A grab's tine hangs on a box-shaped arm. Two side plates and a back plate exist; this part closes the side opposite the back. Datum: the tine's pivot axis, with x along the arm.

- The side plates are 12.7 mm thick and 152.4 mm apart over their outsides. Their lower edges run straight, 100 mm below the axis, from x = 0 to 650. There the plates bend toward each other.
- From x = 420 on, a 25 mm middle plate also ends at that level.
- The back plate is 352 mm above those edges, also from x = 420 on.
- A cylinder bends the arm with up to 52 kN m near x = 420 as the tine closes, and with less as it opens.
- Wet, abrasive refuse rubs on it.
- Each grab has six tines: 72 a year.

This plate is one flange of the box, and the back plate is the other. About 360 mm apart, they share 52 kN m as a push and a pull of 144 kN. On a flat of 152.4 × 9.5 mm that is 99 MPa, even if the side plates are ignored. S355 leaves plenty for shocks and for wear.

The width equals the distance over the side plates, so the flat lies on both edges and is welded along them from outside, with no fitting between the plates. It also meets the middle plate from x = 420 on. No torch reaches along that joint, at the foot of two slots 51 mm wide and 352 mm deep, so the two are welded where the flat ends, at x = 650, with a short fillet across the middle plate's edge.

It is 590 mm long and runs from x = 60 to 650. It stops where the sides start to bend, so it stays a plain rectangle. Stock flat bar of this width needs just two square saw cuts.

The part in build123d (millimetres):

```python
"""Arm belly. It lies along z, with z = 0 at the arm's x = 60; x runs across its width, and y = 0 is the middle of its thickness, 104.8 below the pivot axis."""

import math
from collections import namedtuple
from itertools import groupby
from build123d import *

ON_BASE = (Align.CENTER, Align.CENTER, Align.MIN)
Section = namedtuple("Section", "type w h wall r", defaults=(0, 0, 0))


def tan(angle):
    return math.tan(math.radians(angle))


INCH = 25.4
T10 = 9.53
PITCH = {3: 0.5, 6: 1, 8: 1.25, 10: 1.5, 12: 1.75, 16: 2, 20: 2.5, 22: 1.5, 24: 3, 45: 4.5}
SHELL_ROOT = 6 * INCH
ARM_KINK = 650
ARM_PLATE = Section("rect", SHELL_ROOT, T10)
BELLY_FROM = 60


def outline(section):
    """The sketch of a stock section."""
    kind, w, h, wall, r = section
    with BuildSketch() as sketch:
        if kind == "rect":
            Rectangle(w, h)
        elif kind == "tube":
            Circle(w / 2)
            Circle(w / 2 - wall, mode=Mode.SUBTRACT)
        elif kind == "box":
            RectangleRounded(w, h, r)
            RectangleRounded(w - 2 * wall, h - 2 * wall, r - wall, mode=Mode.SUBTRACT)
        elif kind == "angle":
            Polygon((0, 0), (w, 0), (w, wall), (wall, wall), (wall, h), (0, h), align=None)
        else:
            Rectangle(w, h, align=(Align.CENTER, Align.MIN))
            with Locations((0, wall)):
                Rectangle(w - 2 * wall, h, align=(Align.CENTER, Align.MIN), mode=Mode.SUBTRACT)
    return sketch.sketch


def drill(holes):
    """Threads stand at their major diameter; a blind one has three pitches of core hole under it. A blind reamed hole ends in the drill's cone."""
    for (d, depth, threaded, blind, reamed), alike in groupby(holes, lambda hole: hole[2:]):
        with Locations(*(Plane(Vector(hole.at), z_dir=hole.along) for hole in alike)):
            Cylinder(d / 2, depth, align=ON_BASE, mode=Mode.SUBTRACT)
            if threaded and blind:
                Cylinder((d - PITCH[d]) / 2, depth + 3 * PITCH[d], align=ON_BASE, mode=Mode.SUBTRACT)
            if reamed and blind:
                with Locations((0, 0, depth)):
                    Cone(d / 2, 0, d / 2 / tan(59), align=ON_BASE, mode=Mode.SUBTRACT)


section = ARM_PLATE
length = ARM_KINK - BELLY_FROM
holes = ()

with BuildPart() as part:
    extrude(outline(section), length)
    drill(holes)

result = part.part
```
